This piece sits on the end of one stator tooth, guides the end turns of its coil and, at the rear, carries a 1 mm circuit board; a motor has twelve teeth with one at each end, so 240,000 are needed a year. Taking the motor's axis as origin, x along the tooth and z up from its end face, the piece has a 30° sector between the 6.7 mm rotor bore radius and a housing bore of 22.8 mm diameter; the insulated tooth is 1.95 mm wide, its slot floor lies at x = 10.325, and the end turns of 0.4 mm wire rise to 2.69 mm. The wire's ends must stand upright at (7.25, -1.18) and (10.6, 1.8) to enter the board, which has a 0.8 mm guide hole at (7.1, 0.7), and they are soldered there; in use it is 105 °C.

Soldering next to the plastic and 105 °C in service call for PPS with glass fibre, and the number for injection moulding. The wire needs a rounded support, so a half-round saddle of 0.975 mm radius continues the insulated tooth's width and spares the enamel a sharp edge.

Two cheeks hold the turns along the tooth. The inner one is 0.75 mm thick at its foot. Both are 2.9 mm high, 0.21 mm over the end turns, to let the board rest on plastic and not on wire. At 2.7 mm they would clear the wire by only 0.01 mm, and moulding and winding vary by more. Slots 0.42 mm wide at the bottom hold the coil's two ends upright. The outer slot starts at 1.89 mm, where the last turn crosses the cheek.

A 0.64 mm peg, slightly tapered and 1.3 mm high, finds the board's hole before the wires have to. Everything opens upward, so the mould parts at the tooth face and needs no slides. The walls of cheeks and slots have 0.5° of draft, opening upward, because upright walls of glass-filled plastic would drag in the mould. The draft leaves the inner cheek 0.70 mm thick at its top, where a 0.7 mm peg in line with the board's hole would overhang by 0.025 mm and catch in the mould; the 0.64 mm peg stays on the cheek. At their foot the flanks stay 0.05 mm inside the sector, so neighbours don't jam.

CAD program (build123d, mm):

```python
"""End insulator. One tooth's end: a round saddle for the end turns between two cheeks, whose slots hold the coil's ends upright."""

from math import radians, tan
from build123d import *

front_bore, frame_bore = 22.8, 23.4  # the housing's bore in front of the steel core, and from there to the rear
core_d, insulator_d = frame_bore - 0.03, front_bore - 0.1
slots = 12
slot_pitch = 360 / slots
bore_r = 6.7
slot_floor = 10.45
tooth_w = 1.7
liner_t = 0.125
saddle_r, coil_floor = tooth_w / 2 + liner_t, slot_floor - liner_t
insulator_h, cheek_t, cheek_gap = 2.9, 0.75, 0.1  # the end turns rise to 2.69
mould_draft = 0.5
saddle_root = 0.05  # the saddle reaches into the cheeks, whose walls lean away from it
peg_place = (7.1, 0.7)
peg_d = 0.64  # within the top of the drafted cheek
peg_h = 1.3
wire_pitch = 0.405
layer_pitch = 0.355
layers = (range(12, -1, -1), range(0, 13), range(12, -1, -1), range(0, 5))  # 22 turns: each layer's straights, in half pitches from the slot floor
wire_slot = 0.42
start_r = 7.25
end_place = (10.6, 1.8)
end_rise = 2.1
LOW = (Align.CENTER, Align.CENTER, Align.MIN)


def outline(*points):
    """A polygon on Plane.XY from (x, y) or (x, y, corner radius) points."""
    with BuildSketch() as shape:
        with BuildLine():
            Polyline(*[p[:2] for p in points], close=True)
        make_face()
        for x, y, r in (p for p in points if len(p) == 3):
            fillet(shape.vertices().sort_by_distance((x, y, 0))[0], r)
    face = shape.face()
    return face if face.normal_at().Z > 0 else -face


def mirrored(points):
    return [(p[0], -p[1], *p[2:]) for p in reversed(points)]


def coil_straights():
    """Where each straight of the winding lies, along and across its tooth, and its layer, in the order in which it is wound."""
    places = [(layer, k) for layer, ks in enumerate(layers) for k in ks]
    return [(coil_floor - (k + 1) * wire_pitch / 2, (-1) ** (i + 1) * (saddle_r + wire_pitch / 2 + layer * layer_pitch), layer) for i, (layer, k) in enumerate(places)]


start_place = (start_r, coil_straights()[0][1])

cheek_r, flank = bore_r + cheek_t, tan(radians(slot_pitch / 2))
run = Vector(*end_place) - Vector(*coil_straights()[-1][:2])
with BuildPart() as insulator:
    with BuildSketch():
        sector = [(r, cheek_gap / 2 - r * flank) for r in (bore_r, core_d / 2)]
        add(outline(*sector, *mirrored(sector)))
        Circle(insulator_d / 2, mode=Mode.INTERSECT)
        with Locations((cheek_r, 0)):
            Rectangle(coil_floor - cheek_r, core_d, align=(Align.MIN, Align.CENTER), mode=Mode.SUBTRACT)
    extrude(amount=insulator_h, taper=mould_draft)
    # Both slots widen upward
    with BuildSketch():
        with Locations((cheek_r, start_place[1])):
            SlotCenterToCenter(2 * (cheek_r - start_r), wire_slot)
    with BuildSketch(Plane((*end_place, end_rise - wire_slot / 2), x_dir=run)):
        Rectangle(3 * cheek_t, wire_slot)
    extrude(amount=insulator_h, taper=-mould_draft, mode=Mode.SUBTRACT)
    with BuildSketch(Plane.YZ.offset(cheek_r - saddle_root)):
        Circle(saddle_r)
        split(bisect_by=Plane.XZ, keep=Keep.BOTTOM)
    extrude(amount=coil_floor - cheek_r + 2 * saddle_root, dir=(1, 0, 0))
    with Locations((*peg_place, insulator_h)):
        Cone(peg_d / 2, peg_d / 2 - 0.05, peg_h, align=LOW)

result = insulator.part
```
